Three forks a year are needed for the pitch joints of an underwater arm. Measured from the pitch axis and the fork's middle, a drum 236 mm across and 268 mm long swings ±90° between the cheeks, with a neck 230 mm across whose clamp spans 265 mm. One cheek takes the drive's 184 mm trunnion, whose flange seats at 161 mm and is held by ten M6 screws and four 8 mm dowels. The other takes a bearing of 247.65 mm outside diameter at 143.5 to 153 mm, a 249 mm seal inside it, a 242 mm seal outside it, and a 228.6 mm cover that turns flush. The module below meets the fork at a seam 165 mm under the axis, with a 200 mm bore, six 6 mm dowels on a 212 mm circle and a V-band on a 235 mm ridge. A cable with a plug 22 mm wide runs from the drive to that seam. In one fork of the three it ends there in a socket, whose bracket hangs inside the seam, 149 mm under the axis, by two M4 screws 34 mm apart and 52 mm from the middle towards the bearing's cheek. The arm loads each cheek with 7.7 kN and the seam with 2.2 kN m, in fresh water.

Both cheek bores must line up, and the cable's way has to stay dry. I mill the fork from one billet of 6061-T6 and finish both bores in the last set-up. A bolted-on cheek would add an error of alignment, and on the cable's side a seal.

The cheeks stand 270 mm apart, which leaves 1 mm beside the drum and 2.5 mm beside the neck's clamp. They are 26 mm thick and 267 mm wide. Round the large bearing the thinnest wall is about 9 mm, where 7.7 kN gives a mean tension of 7,700 / (2 x 9 x 26) = 16 MPa.

That bearing and its seals go in from between the cheeks, so the opening outside need only clear the cover. For them to drop past, the cradle under the drum has a radius of 125.2 mm on that half and 120 mm on the other.

The cable leaves the trunnion by a channel in the cheek's face and goes down a slanted 25 mm hole, which passes the plug. The ridge's flank is milled with a 15° form cutter, as this aluminium would clog a grinding wheel.

The part in CadQuery (millimetres):

```python
"""Yoke."""

import math
import cadquery as cq

YOKE_SEAM = 165
SLIP = 0.06
PRESS = 0.015
EDGE = 0.5  # lead-in on turned edges, and the break on cut edges that a hand meets
GLAND_W = 3.15
GLAND_DEPTH = 2
PITCHES = {4: 0.7, 6: 1}
DRILL_POINT = 118
DOWEL_TIGHT = -0.03
RIDGE_R, ROOT_R, RIDGE_T, FLANK, BAND_ROOM = 117.5, 112.5, 4, 15, 10
PILOT_R, LIP_R, LIP_L = 100, 94, 9
SEAM_DOWEL_R, SEAM_DOWEL, SEAM_DOWEL_L, SEAM_DOWEL_ANGLES = 106, 6, 12, (30, 90, 150, 210, 270, 320)  # the last is out of step, so a seam closes one way only
TRUNK_ANGLE = 137
CHEEK_BEARING = (228.6, 247.65, 9.525)
DRUM_SEAL = (184, 208, 8)
OUTER_SEAL = (228.6, 242, 5)
INNER_SEAL = (228.6, 249, 5)
LAND_R = DRUM_SEAL[0] / 2
CHEEK_R, CHEEK_IN, CHEEK_OUT, CHEEK_EDGE = 133.5, 135, 161, 1.2
YOKE_BASE, YOKE_SIDE_R, YOKE_BEVEL, YOKE_U_DROP = YOKE_SEAM - BAND_ROOM, 600, 31, 7
CRADLE_R, CRADLE_WIDE_R, YOKE_FLOOR = 120, 125.2, 149
TRUNNION_SEAL_Y = 138.5
COVER_R = CHEEK_BEARING[0] / 2
COVER_T = 3
COVER_GAP = 1.2
CHEEK_LIP = CHEEK_OUT - COVER_T
CHEEK_SHOULDER = CHEEK_LIP - OUTER_SEAL[2]
INNER_SEAL_Y = 140.5
HUB_DOWEL = 8
HUB_DOWEL_L = 20
MOTOR_DOWEL_R, MOTOR_DOWEL_ANGLES = 108, (15, 202.5, 292.5)  # and one in the corner that the wire port leaves free
MOTOR_BOLT_R = 104
MOTOR_BOLT_LOW = 62
WIRE_PORT_R = 133
CHANNEL_W = 25
CHANNEL_FLOOR = 142
WIRE_HOLE, WIRE_HOLE_FROM, WIRE_HOLE_TO = 25, (-46, 45, -164), (-97, 150, -93)  # the trunk goes through with its plug on
FACE_SEAL_R = 96
FACE_SEAL_W = 35
FACE_SEAL_BLEND = 12
FACE_GLAND_W = 2.7
FACE_GLAND_DEPTH = 1.5
BRACKET_BOLT = (52, 17)


def sin(degrees):
    return math.sin(math.radians(degrees))


def cos(degrees):
    return math.cos(math.radians(degrees))


def tan(degrees):
    return math.tan(math.radians(degrees))


def polar(r, angle):
    return (r * cos(angle), r * sin(angle))


def hole_room(d, depth, pilot, deep):
    """A blind hole down from the origin, with the drilled hole's diameter and full depth."""
    outline = [(0, 0), (d / 2, 0), (d / 2, -depth), (pilot / 2, -depth), (pilot / 2, -deep), (0, -deep - pilot / 2 / tan(DRILL_POINT / 2))]
    return cq.Workplane("XZ").polyline(list(dict.fromkeys(outline))).close().revolve(360, (0, 0), (0, 1)).val()


def tapped(m, depth):
    return hole_room(m, depth, m - PITCHES[m], depth + 2 * PITCHES[m])


def dowelled(d, depth, fit):
    return hole_room(d + fit, depth, math.floor(10 * (d + fit) - 1) / 10, depth + 0.7)


def holes(plane, points, room):
    """Holes of one size. The plane's normal points out of the face."""
    return cq.Workplane(plane).pushPoints(points).eachpoint(lambda at: room.moved(at), True)


DRIVE_FACE = cq.Plane((0, CHEEK_OUT, 0), (1, 0, 0), (0, 1, 0))
TRUNK_FACE = cq.Plane((0, CHEEK_OUT, 0), (cos(TRUNK_ANGLE), 0, -sin(TRUNK_ANGLE)), (0, 1, 0))  # x runs out to the wire port
SEAM_FACE = cq.Plane((0, 0, -YOKE_SEAM), (1, 0, 0), (0, 0, -1))
BRACKET_FACE = cq.Plane((0, 0, -YOKE_FLOOR), (1, 0, 0), (0, 0, -1))

MOTOR_BOLT_XY = [*[polar(MOTOR_BOLT_R, -a) for a in range(0, 181, 45)], *[(x * MOTOR_BOLT_R, MOTOR_BOLT_LOW) for x in (-1, 1)],
                 *[(x * MOTOR_BOLT_R * cos(45), MOTOR_BOLT_R) for x in (-1, 0, 1)]]
MOTOR_DOWEL_XY = [polar(WIRE_PORT_R, 180 - TRUNK_ANGLE), *[polar(MOTOR_DOWEL_R, angle) for angle in MOTOR_DOWEL_ANGLES]]
SEAM_DOWEL_XY = [polar(SEAM_DOWEL_R, -angle) for angle in SEAM_DOWEL_ANGLES]  # seen from below
BRACKET_BOLT_XY = [(x, BRACKET_BOLT[0]) for x in (-BRACKET_BOLT[1], BRACKET_BOLT[1])]
WIRE_HOLE_WAY = cq.Vector(*WIRE_HOLE_TO) - cq.Vector(*WIRE_HOLE_FROM)

SPIGOT_R = PILOT_R - SLIP
YOKE_FOOT = [
    (0, BAND_ROOM), (0, -LIP_L), (SPIGOT_R - EDGE, -LIP_L), (SPIGOT_R, -LIP_L + EDGE),
    (SPIGOT_R, -(LIP_L + GLAND_W) / 2), (PILOT_R - GLAND_DEPTH, -(LIP_L + GLAND_W) / 2),
    (PILOT_R - GLAND_DEPTH, -(LIP_L - GLAND_W) / 2), (SPIGOT_R, -(LIP_L - GLAND_W) / 2), (SPIGOT_R, 0),
    (RIDGE_R - EDGE, 0), (RIDGE_R, EDGE), (RIDGE_R, RIDGE_T), (ROOT_R, RIDGE_T + (RIDGE_R - ROOT_R) * tan(FLANK)), (ROOT_R, BAND_ROOM),
]
CHEEK_RACE_R, INNER_SEAL_R = CHEEK_BEARING[1] / 2 - PRESS, INNER_SEAL[1] / 2
YOKE_BORES = [
    (0, -CHEEK_OUT), (COVER_R + COVER_GAP, -CHEEK_OUT), (COVER_R + COVER_GAP, -CHEEK_LIP), (OUTER_SEAL[1] / 2, -CHEEK_LIP), (OUTER_SEAL[1] / 2, -CHEEK_SHOULDER),
    (CHEEK_RACE_R, -CHEEK_SHOULDER), (CHEEK_RACE_R, -INNER_SEAL_Y), (INNER_SEAL_R, -INNER_SEAL_Y), (INNER_SEAL_R, INNER_SEAL_R - CRADLE_WIDE_R - CHEEK_IN), (CRADLE_WIDE_R, -CHEEK_IN),
    (CRADLE_WIDE_R, 0), (CRADLE_R, 0), (CRADLE_R, CHEEK_IN), (LAND_R, CHEEK_IN),
    (LAND_R, TRUNNION_SEAL_Y - GLAND_W / 2), (LAND_R + GLAND_DEPTH, TRUNNION_SEAL_Y - GLAND_W / 2),
    (LAND_R + GLAND_DEPTH, TRUNNION_SEAL_Y + GLAND_W / 2), (LAND_R, TRUNNION_SEAL_Y + GLAND_W / 2),
    (LAND_R, CHEEK_OUT - 1), (LAND_R + 1, CHEEK_OUT), (0, CHEEK_OUT),
]


def yoke_side():
    """A cheek's outline: round above the axis, drawn in towards the base."""
    centre = CHEEK_R - YOKE_SIDE_R
    foot = centre + math.sqrt(YOKE_SIDE_R**2 - YOKE_BASE**2)
    half = math.asin(YOKE_BASE / YOKE_SIDE_R) / 2
    mid_x, mid_z = centre + YOKE_SIDE_R * math.cos(half), -YOKE_SIDE_R * math.sin(half)
    return (
        cq.Workplane("XZ")
        .moveTo(CHEEK_R, 0)
        .threePointArc((0, CHEEK_R), (-CHEEK_R, 0))
        .threePointArc((-mid_x, mid_z), (-foot, -YOKE_BASE))
        .lineTo(foot, -YOKE_BASE)
        .threePointArc((mid_x, mid_z), (CHEEK_R, 0))
        .close()
    )


def keyhole(r, wide, blend):
    """Round the trunnion and out to the wire port, in the drive's plane."""
    half = wide / 2
    x = math.sqrt((r + blend) ** 2 - (half + blend) ** 2)  # the blends' centres
    touch_x, touch_y = x * r / (r + blend), (half + blend) * r / (r + blend)
    return (
        cq.Workplane(TRUNK_FACE)
        .moveTo(x, -half)
        .lineTo(WIRE_PORT_R, -half)
        .tangentArcPoint((WIRE_PORT_R, half), relative=False)
        .lineTo(x, half)
        .tangentArcPoint((touch_x, touch_y), relative=False)
        .tangentArcPoint((touch_x, -touch_y), relative=False)
        .tangentArcPoint((x, -half), relative=False)
        .close()
    )


def face_gland():
    half = FACE_GLAND_W / 2
    outer = keyhole(FACE_SEAL_R + half, FACE_SEAL_W + 2 * half, FACE_SEAL_BLEND - half).extrude(-FACE_GLAND_DEPTH)
    inner = keyhole(FACE_SEAL_R - half, FACE_SEAL_W - 2 * half, FACE_SEAL_BLEND + half).extrude(-FACE_GLAND_DEPTH)
    return outer.cut(inner)


yoke = yoke_side().extrude(CHEEK_OUT, both=True).edges("%CIRCLE").chamfer(CHEEK_EDGE)

# the neck swings in the U; the lower edges are bevelled
neck_room = (
    cq.Workplane("YZ")
    .moveTo(-CHEEK_IN, 2 * CHEEK_R - YOKE_U_DROP)
    .lineTo(-CHEEK_IN, -YOKE_U_DROP)
    .threePointArc((0, -YOKE_U_DROP - CHEEK_IN), (CHEEK_IN, -YOKE_U_DROP))
    .lineTo(CHEEK_IN, 2 * CHEEK_R - YOKE_U_DROP)
    .close()
    .extrude(CHEEK_R + 1, both=True)
)
bevels = (
    cq.Workplane("YZ")
    .pushPoints([(-CHEEK_OUT, -YOKE_BASE), (CHEEK_OUT, -YOKE_BASE)])
    .polygon(4, 2 * YOKE_BEVEL)
    .extrude(CHEEK_R + 1, both=True)
)
yoke = yoke.cut(neck_room).cut(bevels)
yoke = (
    yoke.edges("not %LINE")
    .edges(cq.selectors.BoxSelector((-200, -CHEEK_IN - 0.1, -200), (200, CHEEK_IN + 0.1, 200)))
    .chamfer(EDGE)
)

yoke = yoke.cut(cq.Workplane("XY").polyline(YOKE_BORES).close().revolve(360, (0, 0), (0, 1)))
yoke = yoke.union(cq.Workplane("XZ", origin=(0, 0, -YOKE_SEAM)).polyline(YOKE_FOOT).close().revolve(360, (0, 0), (0, 1)))
yoke = yoke.cut(cq.Workplane("XY", origin=(0, 0, -YOKE_FLOOR)).circle(LIP_R).extrude(-(YOKE_SEAM + LIP_L - YOKE_FLOOR)))

channel = (
    cq.Workplane(TRUNK_FACE)
    .center(WIRE_PORT_R / 2, 0)
    .slot2D(WIRE_PORT_R + CHANNEL_W, CHANNEL_W)
    .extrude(CHANNEL_FLOOR - CHEEK_OUT)
)
yoke = yoke.cut(channel).cut(face_gland())

yoke = (
    yoke.cut(holes(DRIVE_FACE, MOTOR_BOLT_XY, tapped(6, 11.5)))
    .cut(holes(DRIVE_FACE, MOTOR_DOWEL_XY, dowelled(HUB_DOWEL, HUB_DOWEL_L / 2, DOWEL_TIGHT)))
    .cut(holes(SEAM_FACE, SEAM_DOWEL_XY, dowelled(SEAM_DOWEL, SEAM_DOWEL_L / 2, DOWEL_TIGHT)))
    .cut(holes(BRACKET_FACE, BRACKET_BOLT_XY, tapped(4, 10)))
    .cut(holes(cq.Plane(WIRE_HOLE_FROM, normal=WIRE_HOLE_WAY * -1), [(0, 0)],
               hole_room(WIRE_HOLE, WIRE_HOLE_WAY.Length, WIRE_HOLE, WIRE_HOLE_WAY.Length)))
)

result = yoke
```
